Two million of these links a year go into short outdoor chains, twenty to a chain, each one closed through an identical neighbour. A snap hook of 8 mm round rod must enter any link while both neighbours are in place, and the end link hangs in the hook's 13 mm eye; successive links may advance the chain by no more than 35 mm. The chain pulls with 1,570 N along its length, and one link may weigh up to 16 g.

The hook's rod sets the inside of the link. A width of 11 mm gives it 3 mm of play, or 2.65 mm at the weld, which stands 0.35 mm proud, and a length of 28 mm less two 5 mm neighbours leaves 18 mm free. The chain then advances 28 mm a link.

The wire is 5 mm S235, which welds well. A link weighs 84.3 × 19.6 × 0.00785 = 13 g; in 6 mm wire it would be 19 g. Each side carries 785 N, or 40 MPa. The round ends bend as well, so the chain needs a proof load.

The wire is bent to an open C, threaded, closed and resistance butt welded. The joint sits in the middle of a straight side, where electrodes can reach and the neighbours do not bear. The weld leaves a band 5.7 mm across and 2.4 mm wide. Zinc goes on after welding, so it covers the joint.

CAD program (OpenSCAD, mm):

```openscad
// Link.

$fn = 96;

WIRE = 5;
PITCH = 28;
INSIDE_WIDTH = 11;
WELD_D = 5.7;
WELD_WIDTH = 2.4;
LINK_R = (INSIDE_WIDTH + WIRE) / 2;
LINK_SIDE = PITCH - INSIDE_WIDTH;

weld_rise = (WELD_D - WIRE) / 2;
weld_r = (pow(WELD_WIDTH / 2, 2) + pow(weld_rise, 2)) / (2 * weld_rise);  // crown of the weld
eps = 0.01;

module link() {
    // one bend and one straight side per half
    for (a = [0, 180])
        rotate(a) {
            translate([LINK_SIDE / 2, 0, 0])
                rotate(-90)
                    rotate_extrude(angle = 180)
                        translate([LINK_R, 0])
                            circle(d = WIRE);
            translate([0, LINK_R, 0])
                rotate([0, 90, 0])
                    cylinder(d = WIRE, h = LINK_SIDE + 2 * eps, center = true);
        }
}

// band of the butt weld, its crown runs out at the skin of the wire
module band() {
    translate([0, LINK_R, 0])
        rotate([0, 90, 0])
            rotate_extrude()
                intersection() {
                    translate([WELD_D / 2 - weld_r, 0])
                        circle(r = weld_r);
                    translate([0, -WELD_D / 2])
                        square(WELD_D);
                }
}

union() {
    link();
    band();
}
```
